We need the port connection for a high vacuum angle valve: 4,000 a year, two per valve, the same piece at both ports.

Measure everything from the sealing face.
- **Customer's line:** ISO-K 80 to ISO 1609. The flange is 110 mm outside and 12 mm thick. A centring ring locates in the 83 mm bore, and its O-ring seals on the face. Clamp claws hook 2 mm deep into the flange's back, between 95 and 105 mm diameter. Behind the flange, keep everything outside 95 mm diameter free for them.
- **Valve body:** 6063-T6 aluminium, with a socket 89 mm in diameter. Its floor lies 33.5 mm from the face, square to the axis, round an 83 mm opening. The joint is permanent.

Either port may carry the whole valve, at most 5.4 kg, with its weight acting no more than 236 mm from the face. Inside is inert gas, from atmosphere down to 10⁻⁶ Pa, at 5 to 60 °C. Leakage must stay below 10⁻⁹ mbar·l/s.

This piece joins a standard flange to an aluminium socket without a leak, so I make it of the body's own alloy, 6063-T6, and weld it in. The seam runs inside the bore, where it closes the socket's gap off from the vacuum.

It is turned from thick tube, which saves boring out a solid core. Turning also leaves circular marks on the sealing face, so none crosses the O-ring's line. The face is held to Ra 0.8.

The tube is 88.9 mm outside, 0.1 mm under the socket, which leaves a 2.95 mm wall round the bore. Carrying the valve bends it by 53 N · 236 mm / 16,600 mm³ = 0.8 MPa, so strength does not set the wall. A 0.5 mm chamfer leads the end into the socket, and the flat end stands on the floor to fix the length.

The 2 mm radius behind the flange ends at 92.9 mm diameter, clear of the turned claw groove. The rim has a half-round groove of 1.5 mm radius. Only the outside is anodised; face, bore and the end in the socket stay bare.

The part in build123d (millimetres):

```python
"""Flanged neck."""

from build123d import *

EDGE = 0.5  # usual chamfer
FLANGE_D, FLANGE_T, FLANGE_EDGE, BORE = 110, 12, 1, 83
CLAW_IN, CLAW_OUT, CLAW_DEEP = 95, 105, 2
RIM_GROOVE_R, RIM_GROOVE_Z = 1.5, 6
TUBE_D, NECK_L, NECK_ROOT = 88.9, 33.5, 2


def half_section(*corners):
    """What a turned piece is revolved from: corners are (diameter, z)."""
    with BuildSketch(Plane.XZ) as section:
        with BuildLine():
            Polyline([(d / 2, z) for d, z in corners], close=True)
        make_face()
    return section.sketch


def band(inner, outer, z, width):
    """The half section of a plain ring or groove."""
    return half_section((inner, z), (outer, z), (outer, z + width), (inner, z + width))


def rims(builder, *places):
    """The circular edges at (diameter, z)."""
    return [e for e in builder.edges().filter_by(GeomType.CIRCLE)
            if any(abs(2 * e.radius - d) + (e.arc_center - Vector(0, 0, z)).length < 1e-3 for d, z in places)]


with BuildPart() as neck:
    revolve(half_section((BORE, 0), (FLANGE_D, 0), (FLANGE_D, FLANGE_T), (TUBE_D, FLANGE_T), (TUBE_D, NECK_L), (BORE, NECK_L)), Axis.Z)
    chamfer(rims(neck, (FLANGE_D, 0)), FLANGE_EDGE)
    chamfer(rims(neck, (FLANGE_D, FLANGE_T), (TUBE_D, NECK_L)), EDGE)
    fillet(rims(neck, (TUBE_D, FLANGE_T)), NECK_ROOT)
    revolve(band(CLAW_IN, CLAW_OUT, FLANGE_T - CLAW_DEEP, CLAW_DEEP), Axis.Z, mode=Mode.SUBTRACT)
    with Locations((0, 0, RIM_GROOVE_Z)):
        Torus(FLANGE_D / 2, RIM_GROOVE_R, mode=Mode.SUBTRACT)

result = neck.part
```
